This is the flexible toothed cup of a 100:1 strain wave gear, which carries 3.5 N m at its peak to the output shaft; 2,000 a year, running in grease. The shaft also bears 196 N across it, 31.1 mm ahead of the cup's front face. From the cup's front face (mm), where it is clamped on a bearing ring with 4.4 kN, a shaft enters with two flats 5.98 apart for 1.7, then a 4.99 pilot to 3.1, and a washer 11 across presses from inside at 3.2. A fixed ring of 202 teeth, module 0.1, 20 degrees, profile shift 2.5, tips at 20.62, spans 9.9 to 13.9 and must slide over the cup while it is round; then a ball bearing 19.7 across, at 10.7 to 14.2, is pushed in and bends the cup out by 0.1 at two opposite places, at up to 5000 rpm. The casing's bore is 21.6, the next part starts at 16.2, and our hobs end at module 0.3.

A ring of 202 teeth and a two-lobed bearing give 100:1 with 200 teeth on the cup. Module 0.1 is beyond our hobs, so the teeth are pot broached. The wall behind them is 20.0 across, under their 20.3 root, and lets the broach run out.

The wall is thin because it bends on every turn: 0.15 behind the teeth and 0.3 under them, where bending gives about 95 MPa. Peak torque shears the wall at 38 MPa, the floor at 69. 42CrMo4 is used as sold, toughened, since hardening afterwards would distort it. Tumbling smooths the edges.

Tips at 20.6 pass the ring. The mouth flares to 20 inside, to let the bearing in. The floor is 0.16 thick, grows to 0.24 toward the 11 mm boss and meets it with R0.6, as any tilt of the shaft flexes it there. The boss is 3.2 long, with a 5 mm bore for centring and a slot 6 wide for torque.

The part in CadQuery (millimetres):

```python
"""Flexspline. Drawn round, as it is machined. The cam bends its mouth out into the ring at two places, and draws it clear between them.

The diaphragm thickens toward the boss and blends into it. With 196 N on the shaft the mouth is 0.011 off the axis;
with the pilots' play on top of that, the root sees under 200 MPa of alternating stress."""

import math
import cadquery as cq

EDGE = 0.2
SLIP = 0.02
MODULE, PRESSURE_ANGLE, SHIFT = 0.1, 20, 2.5  # cup and ring have the same shift and no backlash
CUP_TEETH = 200
CUP_L, CUP_BORE, CUP_WALL, CUP_CORNER = 14.7, 19.7, 0.15, 0.4
CUP_BOSS_D, CUP_BOSS_L, CUP_SLOT_W, CUP_SLOT_DEPTH = 11, 3.2, 6, 1.8
DIAPHRAGM_T, DIAPHRAGM_ROOT_T, DIAPHRAGM_TAPER_D, DIAPHRAGM_BLEND = 0.16, 0.24, 15, 0.6
CUP_TIP_D, CUP_ROOT_D, TEETH_W, TEETH_RAMP = 20.6, 20.3, 4.2, 1
MOUTH_L, MOUTH_D, MOUTH_TIP_D = 0.5, 20, 20.4  # the lead-ins for the wave bearing and for the ring
PILOT_D = 5
CUP_ROOM_D = 21.6


def facing_front(z):
    return cq.Plane(origin=(0, 0, z), xDir=(1, 0, 0), normal=(0, 0, -1))


def spaced(count, first=0):
    return [first + 360 * k / count for k in range(count)]


def polar(r, angle):
    return r * math.cos(math.radians(angle)), r * math.sin(math.radians(angle))


def involute_outline(teeth, root_d, tip_d):
    """The corners of a toothed wheel, a tooth on +X. At this module a flank is straight within two microns."""
    angle = math.radians(PRESSURE_ANGLE)
    pitch_d = MODULE * teeth
    thickness = MODULE * (math.pi / 2 + 2 * SHIFT * math.tan(angle))

    def half(d):
        roll = math.acos(pitch_d * math.cos(angle) / d)
        return math.degrees(thickness / pitch_d + math.tan(angle) - angle - math.tan(roll) + roll)

    return [polar(d / 2, middle + side * half(d)) for middle in spaced(teeth) for d, side in ((root_d, -1), (tip_d, -1), (tip_d, 1), (root_d, 1))]


CUP_D = CUP_BORE + 2 * CUP_WALL
DIAPHRAGM_ROOT_AT, DIAPHRAGM_AT = CUP_BOSS_L - DIAPHRAGM_ROOT_T, CUP_BOSS_L - DIAPHRAGM_T
TEETH_AT = CUP_L - TEETH_W
RAMP_AT = TEETH_AT - TEETH_RAMP
CUP_OUTLINE = involute_outline(CUP_TEETH, CUP_ROOT_D, CUP_TIP_D + SLIP)  # the tips stay as they are turned
CUP_CORNERS = [
    (PILOT_D, 0), (CUP_BOSS_D, 0), (CUP_BOSS_D, DIAPHRAGM_ROOT_AT), (DIAPHRAGM_TAPER_D, DIAPHRAGM_AT), (CUP_D, DIAPHRAGM_AT), (CUP_D, RAMP_AT),
    (CUP_TIP_D, TEETH_AT), (CUP_TIP_D, CUP_L - MOUTH_L), (MOUTH_TIP_D, CUP_L), (MOUTH_D, CUP_L), (CUP_BORE, CUP_L - MOUTH_L), (CUP_BORE, CUP_BOSS_L), (PILOT_D, CUP_BOSS_L)]


def is_circle(edge, d, z):
    return edge.geomType() == "CIRCLE" and abs(edge.radius() - d / 2) < 1e-4 and abs(edge.Center().z - z) < 1e-4


cup = cq.Workplane("XZ").polyline([(d / 2, z) for d, z in CUP_CORNERS]).close().revolve(360, (0, 0), (0, 1))
for d, z, radius in ((CUP_BORE, CUP_BOSS_L, CUP_CORNER), (CUP_D, DIAPHRAGM_AT, CUP_CORNER + CUP_WALL), (CUP_BOSS_D, DIAPHRAGM_ROOT_AT, DIAPHRAGM_BLEND)):
    cup = cup.edges().filter(lambda e: is_circle(e, d, z)).fillet(radius)

cup = (
    cup.cut(cq.Workplane("XY").box(2 * CUP_BOSS_D, CUP_SLOT_W, 2 * CUP_SLOT_DEPTH))
    .faces("<Z").edges("|X").chamfer(EDGE)
    .copyWorkplane(cq.Workplane(facing_front(CUP_SLOT_DEPTH)))
    .cskHole(PILOT_D, PILOT_D + 2 * EDGE, 90)
)

tooth_gaps = (
    cq.Workplane("XY", origin=(0, 0, RAMP_AT))
    .circle(CUP_ROOM_D / 2)
    .polyline(CUP_OUTLINE).close()
    .extrude(CUP_L)
)

result = cup.cut(tooth_gaps)
```
